Design the post that braces the tail of a towed sonar vehicle. One is needed.

Two stays from the tail end on a bar, 60 mm long and 12 mm thick, which crosses above two pressure housings. The post carries that bar and leads its load into the welded stainless frame.

Heights count from the deck the vehicle stands on, lengths aft from the forward cross member's face. The aft cross member's face is at 157 mm; both members reach from 22 to 112 mm high. The housings are 190 mm across, with their axes 230 mm high and 107 mm either side of the centreline. The bar's underside is at 328 mm and its middle at 127 mm aft. It has two countersunk M10 holes, 16 mm ahead of and behind its middle. A saddle crosses between 20 and 70 mm aft, from 112 mm upward.

The stays bring 1 kN sideways, 370 mm high. Seawater, at up to 12 knots.

The gap between the housings is 214 − 190 = 24 mm. A 20 mm plate leaves 2 mm each side and still has metal round an M10 thread in its top edge. It is laser-cut from 316, so that it welds to the frame.

The foot fills the 157 mm between the two cross members and is welded to both. It stops at 106 mm, 6 mm under the saddle. The upright starts at 77 mm aft, 7 mm behind the saddle, and narrows from 80 mm at its root to 60 mm under the bar.

The root is the weak section: 1 kN × 264 mm on 80 × 20²/6 = 5333 mm³ gives 50 MPa, a quarter of yield. The inner corner there has a 10 mm radius. Two M10 holes, threaded 21 mm deep, take the bar's screws. The foot also has a 50 mm window.

The model, in OpenSCAD:

```openscad
// Stay post. Rises between the housings, and takes the tail's side load from the stays into a cross member.
// x runs aft, with the forward cross member's face at x = 693; z runs up from the deck.

$fn = 96;

PITCH = 1.5;  // M10
DECK_Z = 112;
MEMBER_T = 6;
POST_X = [693, 850];
FOOT_Z = 28;
PYLON_T = 20;
POST_RISE_X = 770;
POST_RISE_R = 10;
POST_WINDOW = 50;
STAY_FOOT_X = 820;
STAY_BAR_W = 60;
STAY_BAR_Z = 328;
STAY_BAR_SCREW_X = 16;
SIDES = [-1, 1];  // ahead, behind

x0 = POST_X[0];
x1 = POST_X[1];
shelf = DECK_Z - MEMBER_T;

// A blind tapped hole, down from z = 0; it is drilled three pitches deeper than its thread.
module tap(size, depth) {
    core = (size - PITCH) / 2;
    end = -depth - 3 * PITCH;
    rotate_extrude()
        polygon([
            [0, 1], [size / 2, 1], [size / 2, -depth], [core, -depth],
            [core, end], [0, end - core / tan(59)]
        ]);
}

module profile() {
    difference() {
        // rounds the inner corner between the shelf and the rise
        offset(r = -POST_RISE_R) offset(delta = POST_RISE_R)
            polygon([
                [x0, FOOT_Z], [x1, FOOT_Z], [x1, STAY_BAR_Z],
                [STAY_FOOT_X - STAY_BAR_W / 2, STAY_BAR_Z],
                [POST_RISE_X, shelf], [x0, shelf]
            ]);
        translate([(x0 + POST_RISE_X) / 2 + 10, (FOOT_Z + shelf) / 2])
            circle(d = POST_WINDOW);
    }
}

difference() {
    rotate([90, 0, 0])
        linear_extrude(height = PYLON_T, center = true)
            profile();
    for (side = SIDES)
        translate([STAY_FOOT_X + side * STAY_BAR_SCREW_X, 0, STAY_BAR_Z])
            tap(10, 21);
}
```
